This fixed axle carries a hub-motor wheel of a serving robot; 6,000 are needed a year. Measured outward from the tyre's middle plane, a holder with a 16 mm round seat grips it from -81 to -43 mm, with a flat bar pressing 6.5 mm below the axis; a 17 mm bore bearing sits at -37 to -27, the stator's 20 mm bore at 1 to 13, and a 15 mm bore bearing at 15 to 26, and both inner rings must be able to slide. The motor's leads start between inner bearing and stator and leave at the inboard end through a bush made for a 9 mm hole, a 15 mm mandrel must screw to the outer tip for assembly, and the wheel brings 450 N in bumps and 13 N m of peak torque.

The inboard end is gripped and everything else goes on from either side, so the diameters step up to a 22 mm collar between the inner bearing and the stator. C45 bar is turned to these steps. The bearing seats are 16.99 and 14.99 mm, a sliding fit, and the outer shoulder stops 0.2 mm short of its ring to leave end float. The stator's seat is 20.03 mm over a knurl, which the model leaves out, for a press fit that must not turn under the 13 N m.

A flat milled 6.5 mm from the axis takes the torque against the bar. The 9 mm bore stops at -10 mm, and a slot 18 by 9.5 mm lets the leads out. It passes through fore and aft, near the neutral axis for the wheel's vertical load. The solid tip has an M6 thread for the mandrel.

Bending is worst where the holder begins: 450 N × 43 mm = 19 N m. The bored and flatted section there has about 0.32 cm³, so the stress is near 60 MPa, low for C45.

The model, in CadQuery:

```python
"""Axle. z runs outward from the tyre's middle plane, and y is up. A 15 mm mandrel, screwed into the tip, leads the drum by its bearing while the magnets come over the stator."""

import cadquery as cq

AXLE_D, AXLE_FLAT = 16, 6.5
OUTER_BEARING, INNER_BEARING = (15, 26), (-37, -27)  # 6202 and 6003
AXLE_END, AXLE_BORE, AXLE_SLOT_A, AXLE_SLOT = -84, 9, -13, (18, 9.525)
END_FLOAT = 0.2
AXLE_STEPS = [(AXLE_D - 0.03, -42), (16.99, INNER_BEARING[1]), (22, 1), (20.03, OUTER_BEARING[0] - END_FLOAT), (14.99, OUTER_BEARING[1])]
MANDREL_TAP, MANDREL_DRILL = 10, 14  # M6 in the axle's tip
FLAT_END = -42.5
AXLE_BORE_END = -10


def axle_profile():
    """Each seat has a lead-in on the side from which its part goes on."""
    points, start = [(AXLE_D / 2 - 0.5, AXLE_END)], AXLE_END
    for d, end in AXLE_STEPS:
        r = d / 2
        points += [(r, start + 0.5 if end <= INNER_BEARING[1] else start)]
        points += [(r, end - 0.4), (r - 0.4, end)] if start > 0 else [(r, end)]
        start = end
    return points


bore, floor, tip = AXLE_BORE / 2, AXLE_BORE_END, OUTER_BEARING[1]
tapped = [(3, tip), (3, tip - MANDREL_TAP), (2.5, tip - MANDREL_TAP), (2.5, tip - MANDREL_DRILL), (0, tip - MANDREL_DRILL - 0.9)]
axle = (
    cq.Workplane("XZ")
    .polyline([(0, floor + 1.6), (bore, floor), (bore, AXLE_END + 0.5), (bore + 0.5, AXLE_END), *axle_profile(), *tapped])
    .close()
    .revolve(360, (0, 0), (0, 1))
)
flat = cq.Workplane("XY").box(20, 10, 60).translate((0, -AXLE_FLAT - 5, FLAT_END - 30))
slot = cq.Workplane("YZ").center(0, AXLE_SLOT_A).slot2D(*AXLE_SLOT, angle=90).extrude(15, both=True)

result = axle.cut(flat).cut(slot)
```
